A moving table has to be carried around a fixed cover, and this part does it. Datum: centre of the supporting post's top, y rearwards, mm.

The post is 60 wide and 16 long, with M5 threads at x ±13 and 5 mm pins, 10 proud, at x ±24. The table's underside is 30.5 above it. The table has M5 screws at x ±64, y −3.5 and 35.5, and holes 4 deep for 5 mm pins at (±64, 16). Between them runs a cover 113 wide, its skirts ending 12 above the post and its top at 22. The deck is 1.5 below the post's top. At the ends of travel, bars within x ±52 stand 12.5 ahead and 13 behind, and overrun takes up to 4.3 of that. Two M4 x 8 screws at x ±36, 3.5 above the post's top, hold the cover to the front bar; their tips stand 0.5 out of it, so 12 ahead.

The table carries 10 kg. Hitting the end buffers puts 850 N fore and aft at the table's underside. We build 200 a year.

The cover's skirts leave 12 mm over the post, so the web is 11 mm thick and clears them by 1 mm. It is 16 mm long, like the post's top, which keeps 4.5 mm to the front bar, just beyond the overrun. But to the tips of the cover's two front screws a straight front face leaves only 4 mm, 0.3 mm less than the overrun, so in a full buffer stop it strikes them. The web's front therefore has a scoop at x ±36, 1 mm deep and of 8 mm radius, which gives each tip at least 4.7 mm. M4 x 6 screws would clear the web too, but the machine's other M4 cover screws are 8 mm long, and one of those put in here at a service would bring the fault back. Two cheeks, 12 mm thick, rise outside the cover with 1.5 mm to spare and reach back under the table's screws.

In a buffer stop each arm takes 425 N. From the post's edge to the cheek's middle is 34 mm, so the web bends at 425 x 34 / 469 mm³ = 31 MPa. The same force, 25 mm above the web's middle, twists it with about 24 MPa of shear. At the scoops 15 mm of the web's length is left: there it bends at 425 x 28 / 412 mm³ = 29 MPa, and the shear is about 26 MPa. All are low for 6061-T6. The inner corners have a 5.5 mm radius.

It is milled from solid with cheeks, web, holes and outline all cut from above, so that the table's seat and all pin holes come from one set-up. The second side, which lies on the post, is only faced. Pins at both joints bring the table back to its place after service.

CAD program (FreeCAD, mm):

```python
"""Yoke. Passes under the cover and rises on both sides of it"""

import math
import FreeCAD as App
import Part
from FreeCAD import Vector

SIDES = (-1, 1)
G18 = 9.728  # G1/8 pipe thread, ISO 228
PITCH = {3: 0.5, 4: 0.7, 5: 0.8, 6: 1, 8: 1.25, G18: 0.907, 12: 1.25, 20: 1.5}
TAP_DRILL = {3: 2.5, 4: 3.3, 5: 4.2, 6: 5, 8: 6.8, G18: 8.8, 20: 18.5}
CLEARANCE = {3: 3.4, 4: 4.5, 5: 5.5, 6: 6.6, 8: 9}
DOWEL, PRESS, SLIP = 5, -0.02, 0.02  # ISO 2338 pins, and what their reamed holes differ by
SHORT_DOWEL, DOWEL_ROOM = 10, 0.5  # length of the short pins; hole left under a pin
LEAD_IN = 0.4
DECK_TOP = 147
NECK_Y = -89
NECK_L = 16
POST_SCREW_V = 13
POST_DOWEL_V = 24
YOKE_Z, WEB_T, CHEEK_X, CHEEK_Y = DECK_TOP + 1.5, 11, (58, 70), (NECK_Y - NECK_L / 2, -44)
COVER_SCREW_X, SCOOP_R, SCOOP_IN = 36, 8, 1  # scoops in the web's front, which clear the tips of the cover's front screws
TABLE_Y = -73
TABLE_Z = 179
TABLE_SCREWS = [(s * 64, k * 19.5) for s in SIDES for k in SIDES]
TABLE_DOWELS, TABLE_DOWEL_IN = [(x, 0) for x, _ in TABLE_SCREWS[::2]], 4  # in blind holes


def both(half):
    return -half, half


def pad(across, along, heights):
    """A box between three pairs of coordinates."""
    (x0, x1), (y0, y1), (z0, z1) = across, along, heights
    return Part.makeBox(x1 - x0, y1 - y0, z1 - z0, Vector(x0, y0, z0))


def spun(outline):
    """The solid that an outline of (diameter, z) sweeps about z."""
    points = [Vector(d / 2, 0, z) for d, z in outline]
    face = Part.Face(Part.makePolygon(points + points[:1]))
    return face.revolve(Vector(0, 0, 0), Vector(0, 0, 1), 360)


def hole(spots, steps):
    """Tools with steps of (diameter, depth), down from each spot."""
    tool = spun([(0, 0), *[(d, -depth) for d, depth in steps], *([(0, -steps[-1][1])] if steps[-1][0] else [])])
    return [tool.translated(Vector(*spot)) for spot in spots]


def point(d):
    """Length of a drill's point."""
    return d / 2 / math.tan(math.radians(59))


def drill(spots, d, depth):
    return hole(spots, [(d, 0), (d, depth)])


def tap(spots, size, depth):
    core, drilled = TAP_DRILL[size], depth + math.ceil(4 * PITCH[size]) / 2
    return hole(spots, [(size, 0), (size, depth), (core, depth), (core, drilled), (0, drilled + point(core))])


REAM_ROOM = 0.6  # a blind hole is drilled so much deeper than it is reamed


def ream(spots, d, depth, through=True):
    pilot, drilled = round(d - 0.2, 1), depth + REAM_ROOM
    below = [] if through else [(pilot, depth), (pilot, drilled), (0, drilled + point(pilot))]
    return hole(spots, [(d + 2 * LEAD_IN, 0), (d, LEAD_IN), (d, depth), *below])


def dowel_seat(spots, fit, depth):
    """A blind hole for a pin that goes in so deep."""
    return ream(spots, DOWEL + fit, depth + DOWEL_ROOM, through=False)


high = TABLE_Z - YOKE_Z

web = pad(both(CHEEK_X[1]), both(NECK_L / 2), (0, high))
cheeks = [pad(sorted(s * x for x in CHEEK_X), [y - NECK_Y for y in CHEEK_Y], (0, high)) for s in SIDES]
body = web.multiFuse(cheeks).removeSplitter()

corners = [Vector(s * CHEEK_X[0], NECK_L / 2, high / 2) for s in SIDES]
inner = [e for e in body.Edges if any(e.CenterOfMass.distanceToPoint(c) < 0.01 for c in corners)]
body = body.makeFillet(5.5, inner)

cuts = [
    Part.makeCylinder(SCOOP_R, high, Vector(s * COVER_SCREW_X, SCOOP_IN - SCOOP_R - NECK_L / 2, 0))
    for s in SIDES
]
cuts.append(pad(both(CHEEK_X[0]), both(NECK_L), (WEB_T, high)))
body = body.cut(cuts).removeSplitter()

holes = drill([(s * POST_SCREW_V, 0, WEB_T) for s in SIDES], CLEARANCE[5], WEB_T)
holes += ream([(s * POST_DOWEL_V, 0, WEB_T) for s in SIDES], DOWEL + SLIP, WEB_T)
holes += dowel_seat([(x, y + TABLE_Y - NECK_Y, high) for x, y in TABLE_DOWELS], PRESS, SHORT_DOWEL - TABLE_DOWEL_IN)
holes += tap([(x, y + TABLE_Y - NECK_Y, high) for x, y in TABLE_SCREWS], 5, 12)

result = body.cut(holes).removeSplitter()
Part.show(result)
```
